Everything in our desk robot stands on this piece. Datum: the desk under the base's middle, X right, Y rear, Z up.

- Below: a vented plinth, top at z 8.
- Above, at z 16: two band halves, outline 185 × 120 mm, R30, inner wall 2.4 mm in. The tray locates them sideways, clear of their pads at the front (x ±11) and right (for the stop button, y −36 to −18), of their 2.4 mm ribs, which run out at 45° from the tie screws to the wall, and of the power board's barrel socket, whose opening in the rear wall is 10.5 mm wide at x −14.
- M3 tie screws pass at (±74, ±41).
- Two posts, 9 × 13 mm, inner front corner swept, centred at (±63, 9.5), end at z 10.4, with M3 screws from below at (±63, 10). Each takes 1.5 N at z 179.
- A joining block stands at z 10.4 on M3 screws at (±5.8, −41).
- Board undersides: z 14.9 (holes at x −34 and 6) and z 19.8 (x 17 and 47), all at y 15.5 and 51.5, M3.
- Shell ledges begin at z 37.

Indoors, 10 to 35 °C; 100 a year.

The posts set the shape. Each push gives about 1.5 × (179 − 23) = 234 N·mm at the socket, so the sockets run from the floor at z 10.4 up to z 36, just under the shell ledges. They have 2.4 mm walls, 0.2 mm play and three gussets each.

PLA is stiff and suits the room temperature. Filament printing on the flat 2.4 mm floor lets sockets, pillars and board standoffs rise without supports, all in one piece. The standoffs take heat-set M3 inserts, so the boards can come out repeatedly.

A lip 2 mm high stands 0.25 mm inside the bands' wall and locates them. It is cut away at their pads and ribs, and at the barrel socket. Ribs 2 mm thick and 4 mm high stiffen the front of the floor, and slots under both boards let air up from the plinth.

The model, in CadQuery:

```python
"""Tray."""

import math

import cadquery as cq

M3_CLEAR = 3.4
M3_INSERT = 4.0
M3_INSERT_DEPTH = 7.5
BOSS_D = 8.4
PLAY = 0.25  # between printed pieces
SEAM = 0.4  # chamfer that marks a seam
LEAD_IN = 0.4
BASE_W, BASE_R, WALL, SKIN = 185, 30, 2.4, 2.4
BASE_D = 120
PLINTH_TOP = 8
TRAY_TOP = 16
BAND_TOP = 30
TRAY_CHAMFER = 1.2
FLOOR_TOP = PLINTH_TOP + SKIN
LIP_IN, LIP_H = 4, 2  # lips that locate each tier on the one below
RIB_T, RIB_H, RIB_XS, RIB_YS = 2, 4, (-40, 40), (-30, -4)  # on the tray's floor
CORNERS = [(sx * 74, sy * 41) for sx in (1, -1) for sy in (-1, 1)]  # tie screws
SEAM_X = 5.8
BAND_MID = (TRAY_TOP + BAND_TOP) / 2
BLOCK_W = 22
BLOCK_FRONT = -54.5
BLOCK_FOOT_Y = -41
BUTTON_Y = -27
BUTTON_PAD = 18
VENT_W, VENT_L, VENT_PITCH, VENTS = 2.5, 20, 6, 4  # under each board
BOARD_D = 44
BOARD_T = 1.6
BOARD_HOLE_IN = 4
POWER_X, CONTROL_X, BOARD_Y = -14, 27, 33.5  # each board's socket in the rear wall, and the boards' middle from front to rear
POWER_SPAN, CONTROL_SPAN = (-24, 24), (-14, 24)  # left and right edge, from the middle of its socket in the rear wall
POWER_HOLES, CONTROL_HOLES = ([(x, s * (BOARD_D / 2 - BOARD_HOLE_IN)) for x in (right - BOARD_HOLE_IN, left + BOARD_HOLE_IN) for s in (-1, 1)]
                              for left, right in (POWER_SPAN, CONTROL_SPAN))
JACK_RISE, USB_RISE = 6.5, 1.6  # mouth's axis over the board
JACK_PORT = 10.5
POWER_AT = (POWER_X, BOARD_Y, BAND_MID - JACK_RISE - BOARD_T)
CONTROL_AT = (CONTROL_X, BOARD_Y, BAND_MID - USB_RISE - BOARD_T)
BOARD_SCREWS = [(bx + x, by + y, bz) for (bx, by, bz), holes in ((POWER_AT, POWER_HOLES), (CONTROL_AT, CONTROL_HOLES)) for x, y in holes]
POST_X, POST_W, POST_FRONT, POST_REAR, POST_SLANT = 63, 9, 3, 16, 6
POST_IN, POST_OUT = POST_X - POST_W / 2, POST_X + POST_W / 2
POST_SCREW_Y = 10
SOCKET_TOP, SOCKET_PLAY = 36, 0.2
STANDOFF_D = 7.4


def pad(xs, ys, zs):
    size = [abs(b - a) for a, b in (xs, ys, zs)]
    middle = tuple(sum(span) / 2 for span in (xs, ys, zs))
    return cq.Workplane("XY", origin=middle).box(*size)


def boss(at, d, length):
    return cq.Workplane("XY", origin=at).circle(d / 2).extrude(length)


def base(inset, z, height):
    return (
        cq.Workplane("XY", origin=(0, 0, z))
        .box(BASE_W - 2 * inset, BASE_D - 2 * inset, height, centered=(True, True, False))
        .edges("|Z")
        .fillet(BASE_R - inset)
    )


def post(side, z, grow, height):
    """A post's section: flat outside and behind, its front sweeps back toward the middle."""
    nose = POST_OUT - 2
    outline = (
        cq.Workplane("XY", origin=(0, 0, z))
        .moveTo(POST_OUT, POST_FRONT)
        .lineTo(nose, POST_FRONT)
        .tangentArcPoint((POST_IN, POST_FRONT + POST_SLANT), relative=False)
        .lineTo(POST_IN, POST_REAR)
        .lineTo(POST_OUT, POST_REAR)
        .close()
        .val()
    )
    outline = outline.fillet2D(1, [v for v in outline.Vertices() if abs(v.X - nose) > 0.1])
    body = cq.Workplane(obj=outline).toPending().offset2D(grow).extrude(height)
    return body if side > 0 else body.mirror("YZ")


tray = (
    base(0, PLINTH_TOP, TRAY_TOP - PLINTH_TOP)
    .faces("<Z").edges().chamfer(TRAY_CHAMFER)
    .faces(">Z").edges().chamfer(SEAM)
    .union(base(WALL + PLAY, TRAY_TOP, LIP_H))
    .cut(base(LIP_IN, FLOOR_TOP, BAND_TOP))
)

# The lip is open at the front pads, the button, the barrel socket and the bands' ribs
lip = (TRAY_TOP, TRAY_TOP + LIP_H)
tray = (
    tray
    .cut(pad((-BLOCK_W / 2 - 1, BLOCK_W / 2 + 1), (-BASE_D / 2, BLOCK_FRONT), lip))
    .cut(pad((BASE_W / 2 - 2 * LIP_IN, BASE_W / 2), (BUTTON_Y - BUTTON_PAD / 2 - 1, BUTTON_Y + BUTTON_PAD / 2 + 1), lip))
    .cut(pad((POWER_X - JACK_PORT, POWER_X + JACK_PORT), (BOARD_Y, BASE_D / 2), lip))
)
for x, y in CORNERS:
    angle = math.degrees(math.atan2(y / abs(y), x / abs(x)))
    tray = tray.cut(
        cq.Workplane("XY", origin=(x, y, TRAY_TOP))
        .transformed(rotate=(0, 0, angle))
        .rect(BASE_R, WALL + 1, centered=(False, True))
        .extrude(LIP_H)
    )

for x, y in CORNERS:
    tray = tray.union(boss((x, y, FLOOR_TOP), BOSS_D, TRAY_TOP - FLOOR_TOP))
    tray = tray.cut(boss((x, y, PLINTH_TOP), M3_CLEAR, TRAY_TOP))

ribs = (FLOOR_TOP, FLOOR_TOP + RIB_H)
for x in RIB_XS:
    tray = tray.union(pad((x - RIB_T / 2, x + RIB_T / 2), (WALL - BASE_D / 2, RIB_YS[-1]), ribs))
for y in RIB_YS:
    tray = tray.union(pad((WALL - BASE_W / 2, BASE_W / 2 - WALL), (y - RIB_T / 2, y + RIB_T / 2), ribs))

# Sockets for the posts, each with three gussets
for side in (1, -1):
    long_gusset = (
        cq.Workplane("YZ", origin=(side * POST_X, 0, 0))
        .polyline([(POST_FRONT - 16, FLOOR_TOP), (POST_REAR + 16, FLOOR_TOP), (POST_REAR + 1, SOCKET_TOP - 4), (POST_FRONT, SOCKET_TOP - 4)])
        .close()
        .extrude(WALL / 2, both=True)
    )
    side_gusset = (
        cq.Workplane("XZ", origin=(0, POST_SCREW_Y, 0))
        .polyline([(side * POST_OUT, FLOOR_TOP), (side * (POST_OUT + 14), FLOOR_TOP), (side * POST_OUT, SOCKET_TOP - 4)])
        .close()
        .extrude(WALL / 2, both=True)
    )
    tray = (
        tray
        .union(long_gusset)
        .union(side_gusset)
        .union(post(side, FLOOR_TOP, SOCKET_PLAY + WALL, SOCKET_TOP - FLOOR_TOP))
        .cut(post(side, FLOOR_TOP, SOCKET_PLAY, SOCKET_TOP))
        .cut(boss((side * POST_X, POST_SCREW_Y, PLINTH_TOP), M3_CLEAR, SKIN))
        .cut(boss((side * SEAM_X, BLOCK_FOOT_Y, PLINTH_TOP), M3_CLEAR, SKIN))
    )
mouths = tray.faces(">Z").vals()
tray = tray.newObject([edge for face in mouths for edge in face.innerWires()[0].Edges()]).chamfer(2 * LEAD_IN)

for x, y, z in BOARD_SCREWS:
    tray = tray.union(boss((x, y, FLOOR_TOP), STANDOFF_D, z - FLOOR_TOP))
    tray = tray.cut(boss((x, y, z), M3_INSERT, -M3_INSERT_DEPTH))

for x, y, _ in (POWER_AT, CONTROL_AT):
    tray = tray.cut(
        cq.Workplane("XY", origin=(x, y, 0))
        .rarray(VENT_PITCH, 1, VENTS, 1)
        .slot2D(VENT_L, VENT_W, 90)
        .extrude(FLOOR_TOP + 1)
    )

result = tray
```
